Please draw the removable outer flange for a toothed-belt pulley on the robot's leg. It keeps the belt from walking off, and comes away when the belt is changed.

The pulley's end face is the datum. The pulley is 46.6 mm over its teeth, and the belt's back lies 2 mm above them. Its bore is 10 mm. The shaft inside stops 2 mm below the end face, and has an M4 thread in its end. The same screw that holds your part must also draw the pulley tight onto the shaft.

The belt only brushes the flange, at up to 3,200 rpm. Everything turns in open air beside the leg, where cables and hands come near, so no sharp rim please. We need four a year.

One central M4 screw does both jobs if the flange bears on the pulley and never on the shaft. A pilot 9.9 mm across centres it in the bore. It is 1.5 mm long, so 0.5 mm stays free above the shaft's end, and all the screw's pull goes into the pulley.

The belt's back runs at 46.6 + 4 = 50.6 mm diameter. At 52 mm the flange stands 0.7 mm above it, enough to guide the belt without adding reach. A thickness of 3 mm gives the screw head a firm seat, and the outer rim is chamfered 0.5 mm for hands and cables.

Eight 6 mm holes take off about a tenth of its 17 g.

The load is slight, so 6061-T6 will do. It is turned, and the ring of holes is drilled in a jig.

The model, in FreeCAD:

```python
"""Joint pulley flange."""

import math
import FreeCAD as App
import Part
from FreeCAD import Vector

LEAD_IN = 0.5
CLEAR = {2.5: 2.9, 3: 3.4, 4: 4.5, 5: 5.5, 6: 6.6, 8: 9}  # ISO 273
SHAFT = 10
END_SCREW = 4
BELT_PITCH = 5
PITCH_LINE = 0.57
JOINT_TEETH = 30
PULLEY_FLANGE = 3


def turned(*corners):
    """A revolve about z of the corners (diameter, z) or (diameter, z, chamfer)."""
    points, profile = [Vector(c[0] / 2, 0, c[1]) for c in corners], []
    for k, (p, c) in enumerate(zip(points, corners)):
        if len(c) > 2:
            for q in (points[k - 1], points[(k + 1) % len(points)]):
                profile.append(p + (q - p).normalize() * c[2])
        else:
            profile.append(p)
    face = Part.Face(Part.makePolygon(profile + profile[:1]))
    return face.revolve(Vector(0, 0, 0), Vector(0, 0, 1), 360)


def tip_d(teeth):
    return teeth * BELT_PITCH / math.pi - 2 * PITCH_LINE


def pulley_flange(teeth, holes):
    d, pilot = round(tip_d(teeth) + 5), SHAFT - 0.1
    part = turned((CLEAR[END_SCREW], -1.5), (pilot, -1.5, 0.3), (pilot, 0), (d, 0, 0.3), (d, PULLEY_FLANGE, LEAD_IN), (CLEAR[END_SCREW], PULLEY_FLANGE))
    if holes:
        drill = Part.makeCylinder(3, PULLEY_FLANGE + 2, Vector(d * 0.3, 0, -1))
        part = part.cut([drill.rotated(Vector(0, 0, 0), Vector(0, 0, 1), k * 360 / holes) for k in range(holes)])
    return part


result = pulley_flange(JOINT_TEETH, 8)
Part.show(result)
```
